Fixed half of an indoor wall box, 150 high, joining fibre cable to patch cords; 3,000 a year. Datum, mm: x from hinge end, y from wall, z from lower edge.
- Four 5 mm wall screws.
- Door: 3 mm pin at x 3.15, y 31.85; 15 mm gaps at z 20, 47.5, 75, 102.5, 130. Stops at y 33.5. Slot 28x4 at x 162, z 4, for a 6 mm shackle's eye. Its open edge, 327 from the pin, takes 50 N.
- Latch pawl, z 138, 10.4 wide: hooks at y 31.5, reaching x 220.8; 76 N.
- LGX plate 129.5x28.7 on x 232, centre y 16.2, z 75: 6.35 grommets 118 apart, body 104 wide, 30 N.
- M20 glands, top and bottom, x 25.5, y 18, laid in frontally.
- Posts, x 18, z 30 and 120: 7.5 spigot, flat 3.3 off axis, 20° from upright toward gland, flush behind; 100 N.

Everything here can be folded from one blank, so I use 1.5 mm DC01, laser cut, folded and powder coated, with no large dies to pay for at 3,000 a year.

Five knuckles, 14 mm long, are curled from the end wall and leave 0.5 mm at each side in the door's gaps. At the other end two tabs, 108 mm apart, carry the plate and let the body pass. A plug's 30 N on one tab gives about 70 N/mm² at its root.

Each tab ends in a 14 mm lip. The door stops on both lips and the pawl hooks 2.8 mm behind the upper one. The walls end 0.8 mm short of the door.

The gland notches are 20.5 mm wide and open to the front. The post seats have a flat that sets the angle and a countersink behind, so the spigots can be spread flush. Wall holes 122 mm apart keep the screw heads beside the cassette. A stepped tab with a 10 mm hole takes the shackle.

The part in FreeCAD (millimetres):

```python
"""Base. The wall is at y = 0 and the front lies toward -y, so depths from the wall are negative here."""

from math import cos, radians, sin, tan

import FreeCAD as App
import Part
from FreeCAD import Vector

HEIGHT = 150
DEPTH = 35
BASE_L = 232
T, BEND_R = 1.5, 1.5  # sheet thickness and inside radius
DOOR_GAP = 0.8  # the shut door lies on the lips and stays this far off the walls
LIP_D = DEPTH - T
WALL_D = LIP_D - DOOR_GAP
SEAM, RELIEF, SLIT = 0.5, 3.8, 1.5  # gap at a folded corner, corner relief and bend relief, sizes
FIX_D, FIX_XS, FIX_PITCH = 6, (46, 202), 122  # for M5 wall screws
ENTRY_W, ENTRY_X, ENTRY_Y = 20.5, 25.5, 18  # for an M20 cable gland
TIE_L, TIE_W, TIE_XS, TIE_YS = 13, 3.5, (139, 168, 197), (10.5, 20.5)
LGX_PITCH, LGX_HOLE, LGX_GAP, LGX_Y = 118, 6.6, 108, 16.2  # the coated holes take a grommet of 6.35
TAB_H = (HEIGHT - LGX_GAP) / 2
LIP_L, LIP_R, LIP_STEP = 14, 3, 2.5  # the walls step back under the lips
HASP_X, HASP_Y, HASP_W, HASP_HOLE, HASP_RISE = 162, 40.5, 22, 10, 2.5
HASP_ANGLE, HASP_KNEE, HASP_ROOT = 25, 32.5, 24  # slope and top of the step, end of its reliefs
HASP_FOOT = HASP_KNEE - HASP_RISE / tan(radians(HASP_ANGLE))
CURL_R, CURL_ANGLE = 1.65, 290
KNUCKLES = 5
KNUCKLE_PITCH = 27.5
KNUCKLE_L = 14
KNUCKLE_ZS = [HEIGHT / 2 + (i - (KNUCKLES - 1) / 2) * KNUCKLE_PITCH for i in range(KNUCKLES)]
BASE_SETBACK = 4  # from the pin to the end wall's edge between the knuckles
HINGE_X, HINGE_Y = T + CURL_R, LIP_D - CURL_R
HINGE_NOTCH_X, HINGE_NOTCH_Y = 9, 27.5  # the walls clear the door's end knuckles
POST_X = 18
POST_PITCH = 90
POST_ZS = [(HEIGHT - POST_PITCH) / 2, (HEIGHT + POST_PITCH) / 2]
POST_AIM = 20  # from upright, so that the cross hole in each post, for the cable's strength member, points at its gland
POST_TURNS = [side * (90 - POST_AIM) for side in (-1, 1)]
SPIGOT_D, SPIGOT_FLAT, SINK_D = 7.5, 3.3, 8.5  # knurled against turning; its flat aims the cross hole


def prism(points, along):
    """Extrude a polygon."""
    return Part.Face(Part.makePolygon(points + points[:1])).extrude(along)


def slot(start, end, width):
    """A slot through the full height, from the centres of its two round ends."""
    along = (end - start).normalize() * (width / 2)
    side = Vector(-along.y, along.x, 0)
    outline = Part.Wire([
        Part.LineSegment(start - side, end - side).toShape(),
        Part.Arc(end - side, end + along, end + side).toShape(),
        Part.LineSegment(end + side, start + side).toShape(),
        Part.Arc(start + side, start - along, start - side).toShape(),
    ])
    return Part.Face(outline).extrude(Vector(0, 0, HEIGHT))


def round_edge(shape, radius, point):
    """Fillet the edge that runs through a point."""
    vertex = Part.Vertex(point)
    edge = min(shape.Edges, key=lambda e: e.distToShape(vertex)[0])
    return shape.makeFillet(radius, [edge])


def bend(sheet, inside, outside):
    """Round a fold of the sheet, from the midpoints of its two sharp edges."""
    return round_edge(round_edge(sheet, BEND_R, inside), BEND_R + T, outside)


def polar(radius, angle):
    """A point on a circle about the origin."""
    return Vector(radius * cos(radians(angle)), radius * sin(radians(angle)), 0)


def spigot():
    """A post's spigot as it fills its seat."""
    beyond_flat = Part.makeBox(SPIGOT_D, 2 * SPIGOT_D, 4 * T, Vector(SPIGOT_FLAT, -SPIGOT_D, -2 * T))
    return (
        Part.makeCylinder(SPIGOT_D / 2, T, Vector(0, 0, -T))
        .cut(beyond_flat)
        .fuse(Part.makeCone(SINK_D / 2, SINK_D / 2 - T, T, Vector(0, 0, -T)))
        .removeSplitter()
    )


# Back, top and bottom walls
wall_l = BASE_L - T - SEAM
base = prism(
    [Vector(0, y, z) for y, z in [
        (-WALL_D, 0), (0, 0), (0, HEIGHT), (-WALL_D, HEIGHT),
        (-WALL_D, HEIGHT - T), (-T, HEIGHT - T), (-T, T), (-WALL_D, T),
    ]],
    Vector(wall_l, 0, 0),
)
base = bend(base, Vector(wall_l / 2, -T, T), Vector(wall_l / 2, 0, 0))
base = bend(base, Vector(wall_l / 2, -T, HEIGHT - T), Vector(wall_l / 2, 0, HEIGHT))

# Cable entries, tie slots, and room for the hinge, the lips and the end bends
tie_reach = Vector((TIE_L - TIE_W) / 2, 0, 0)
cutouts = [slot(Vector(ENTRY_X, -ENTRY_Y, 0), Vector(ENTRY_X, -DEPTH, 0), ENTRY_W)]
cutouts += [
    slot(Vector(x, -y, 0) - tie_reach, Vector(x, -y, 0) + tie_reach, TIE_W)
    for x in TIE_XS for y in TIE_YS
]
cutouts += [
    Part.makeBox(HINGE_NOTCH_X, DEPTH, HEIGHT, Vector(0, -HINGE_NOTCH_Y - DEPTH, 0)),
    Part.makeBox(LIP_L + SEAM, DEPTH, HEIGHT, Vector(BASE_L - LIP_L - SEAM, LIP_STEP - LIP_D - DEPTH, 0)),
]
cutouts += [
    Part.makeBox(2 * RELIEF, 2 * RELIEF, HEIGHT, Vector(x - RELIEF, -RELIEF, 0))
    for x in (0, BASE_L)
]
base = base.cut(cutouts)

# End wall and its knuckles
end_y = BASE_SETBACK - HINGE_Y
end_wall = prism(
    [Vector(x, y, T + SEAM) for x, y in [
        (RELIEF, 0), (0, 0), (0, end_y), (T, end_y), (T, -T), (RELIEF, -T),
    ]],
    Vector(0, 0, HEIGHT - 2 * (T + SEAM)),
)
end_wall = bend(end_wall, Vector(T, -T, HEIGHT / 2), Vector(0, 0, HEIGHT / 2))

curl_mid, curl_end = 180 + CURL_ANGLE / 2, 180 + CURL_ANGLE
knuckle = Part.Face(Part.Wire([
    Part.Arc(Vector(-CURL_R - T, 0, 0), polar(CURL_R + T, curl_mid), polar(CURL_R + T, curl_end)).toShape(),
    Part.LineSegment(polar(CURL_R + T, curl_end), polar(CURL_R, curl_end)).toShape(),
    Part.Arc(polar(CURL_R, curl_end), polar(CURL_R, curl_mid), Vector(-CURL_R, 0, 0)).toShape(),
    Part.LineSegment(Vector(-CURL_R, 0, 0), Vector(-CURL_R, BASE_SETBACK, 0)).toShape(),
    Part.LineSegment(Vector(-CURL_R, BASE_SETBACK, 0), Vector(-CURL_R - T, BASE_SETBACK, 0)).toShape(),
    Part.LineSegment(Vector(-CURL_R - T, BASE_SETBACK, 0), Vector(-CURL_R - T, 0, 0)).toShape(),
])).extrude(Vector(0, 0, KNUCKLE_L))
knuckles = [knuckle.translated(Vector(HINGE_X, -HINGE_Y, z - KNUCKLE_L / 2)) for z in KNUCKLE_ZS]
base = base.multiFuse([end_wall] + knuckles).removeSplitter()

# LGX tabs with their lips; between them the back runs out flush
tab = prism(
    [Vector(x, y, 0) for x, y in [
        (BASE_L - RELIEF, 0), (BASE_L, 0), (BASE_L, -LIP_D), (BASE_L - LIP_L, -LIP_D),
        (BASE_L - LIP_L, T - LIP_D), (BASE_L - T, T - LIP_D), (BASE_L - T, -T), (BASE_L - RELIEF, -T),
    ]],
    Vector(0, 0, TAB_H),
)
tab = bend(tab, Vector(BASE_L - T, -T, TAB_H / 2), Vector(BASE_L, 0, TAB_H / 2))
tab = bend(tab, Vector(BASE_L - T, T - LIP_D, TAB_H / 2), Vector(BASE_L, -LIP_D, TAB_H / 2))
tab = round_edge(tab, LIP_R, Vector(BASE_L - LIP_L, T / 2 - LIP_D, TAB_H))
lgx_holes = [
    Part.makeCylinder(
        LGX_HOLE / 2, T, Vector(BASE_L - T, -LGX_Y, HEIGHT / 2 + side * LGX_PITCH / 2), Vector(1, 0, 0)
    )
    for side in (-1, 1)
]
flush_l = LGX_GAP - 2 * SLIT
flush_back = Part.makeBox(RELIEF, T, flush_l, Vector(BASE_L - RELIEF, -T, (HEIGHT - flush_l) / 2))
base = (
    base.multiFuse([tab, tab.mirror(Vector(0, 0, HEIGHT / 2), Vector(0, 0, 1)), flush_back])
    .removeSplitter()
    .cut(lgx_holes)
)

# Corner reliefs
base = base.cut([
    Part.makeBox(2 * RELIEF, 2 * RELIEF, 2 * RELIEF, Vector(x - RELIEF, -RELIEF, z - RELIEF))
    for x in (0, BASE_L) for z in (0, HEIGHT)
])

# Padlock tab
base = base.cut(
    Part.makeBox(HASP_W + 2 * SLIT, DEPTH, T, Vector(HASP_X - HASP_W / 2 - SLIT, -HASP_ROOT - DEPTH, 0))
)
miter = T / 2 * tan(radians(HASP_ANGLE / 2))
hasp = prism(
    [Vector(HASP_X - HASP_W / 2, y, z) for y, z in [
        (-HASP_ROOT, 0), (-HASP_FOOT - miter, 0), (-HASP_KNEE - miter, HASP_RISE), (-HASP_Y, HASP_RISE),
        (-HASP_Y, HASP_RISE + T), (-HASP_KNEE + miter, HASP_RISE + T), (-HASP_FOOT + miter, T), (-HASP_ROOT, T),
    ]],
    Vector(HASP_W, 0, 0),
)
hasp = bend(hasp, Vector(HASP_X, -HASP_FOOT + miter, T), Vector(HASP_X, -HASP_FOOT - miter, 0))
hasp = bend(
    hasp, Vector(HASP_X, -HASP_KNEE - miter, HASP_RISE), Vector(HASP_X, -HASP_KNEE + miter, HASP_RISE + T)
)
hasp_centre = Vector(HASP_X, -HASP_Y, HASP_RISE)
hasp_left = hasp_centre - Vector(HASP_W / 2, 0, 0)
hasp_right = hasp_centre + Vector(HASP_W / 2, 0, 0)
hasp_end = Part.Face(Part.Wire([
    Part.Arc(hasp_left, hasp_centre - Vector(0, HASP_W / 2, 0), hasp_right).toShape(),
    Part.LineSegment(hasp_right, hasp_left).toShape(),
])).extrude(Vector(0, 0, T))
hasp_hole = Part.makeCylinder(HASP_HOLE / 2, T, hasp_centre)
base = base.multiFuse([hasp, hasp_end]).removeSplitter().cut(hasp_hole)

# Holes for the wall screws
base = base.cut([
    Part.makeCylinder(FIX_D / 2, T, Vector(x, -T, HEIGHT / 2 + side * FIX_PITCH / 2), Vector(0, 1, 0))
    for x in FIX_XS for side in (-1, 1)
])

# Countersunk seats of the posts, each with a flat
seat = spigot()
for z, turn in zip(POST_ZS, POST_TURNS):
    base = base.cut(
        seat.rotated(Vector(0, 0, 0), Vector(0, 0, 1), turn)
        .rotated(Vector(0, 0, 0), Vector(1, 0, 0), 90)
        .translated(Vector(POST_X, -T, z))
    )

result = base.removeSplitter()
Part.show(result)
```
